Needed: 300 supports a year for the scanning lidar of an indoor robot.
- The lidar weighs 150 g and is 75 tall on a 50 × 50 foot. Four M3 threads open in its underside, on 32 × 26.
- Its top must stand 119 above the robot's base plate, so that the beam runs through a slot in the body.
- The plate has four M3 threads, 46 either side of the lidar's centre and 11 ahead of and behind it.
- A camera's bracket, 32 tall, stands 23 ahead of the centre, an inertial sensor 34 behind.
- The lidar's two plugs enter from behind, 14 above its underside.
- It must stay level: a tilted beam reads the floor as an obstacle.

The lidar's 75 mm and the 119 mm height leave 44 mm to fill. A hat of 2 mm DC01, laser cut and folded, fills it with one piece: two feet, two legs and a level top. With a leg on each side it is much stiffer against tilting than a single upright would be.

The top is 68 mm wide, wider than the lidar's foot, and 40 mm long, which keeps it 3 mm clear of the camera's bracket. The lidar overhangs it by 5 mm at front and rear, and at the front it passes 12 mm above the camera's bracket. Its screws come up from below through 3.4 mm holes, and the hat is open at both ends, so they are fitted before the bracket goes on the plate.

Each foot runs out 20 mm and has two 4 mm holes. The extra play takes up the error of four bends between the two pairs of threads.

The part in CadQuery (millimetres):

```python
"""Lidar bracket."""

import cadquery as cq

SIDES = (1, -1)  # left, right
SHEET = 2
CLEAR = {2.5: 2.9, 3: 3.4, 4: 4.5, 5: 5.5, 6: 6.6}  # ISO 273 clearance holes
WIDE = {3: 4, 4: 5.5, 5: 6.6, 6: 7.6}  # where bends or welds lie between hole and thread


def both(*points):
    """The points, each with its mirror image across the robot's middle."""
    return [(side * x, *rest) for x, *rest in points for side in SIDES]


def grid(x, y, about=0):
    return both((x, about - y), (x, about + y))


LIDAR_SCREWS = grid(16, 13)
LIDAR_BRACKET, LIDAR_FEET = (68, 40, 44, 20), grid(46, 11)


def hat(width, length, height, foot):
    """Hat of folded sheet. Bends have the inside radius SHEET."""
    half = width / 2
    right = [
        (half - SHEET, height - SHEET),
        (half - SHEET, 0),
        (half + foot, 0),
        (half + foot, SHEET),
        (half, SHEET),
        (half, height),
    ]
    left = [(-x, z) for x, z in reversed(right)]

    def bend(edge):
        return abs(edge.Center().x) < half + SHEET / 2

    def inside(edge):
        return SHEET / 2 < edge.Center().z < height - SHEET / 2

    return (
        cq.Workplane("XZ")
        .polyline(right + left)
        .close()
        .extrude(length / 2, both=True)
        .edges("|Y")
        .filter(lambda e: bend(e) and inside(e))
        .fillet(SHEET)
        .edges("|Y")
        .filter(lambda e: bend(e) and not inside(e))
        .fillet(2 * SHEET)
    )


width, length, height, foot = LIDAR_BRACKET
bracket = (
    hat(width, length, height, foot)
    .copyWorkplane(cq.Workplane("XY", origin=(0, 0, height)))
    .pushPoints(LIDAR_FEET)
    .hole(WIDE[3])
    .pushPoints(LIDAR_SCREWS)
    .hole(CLEAR[3])
)

result = bracket
```
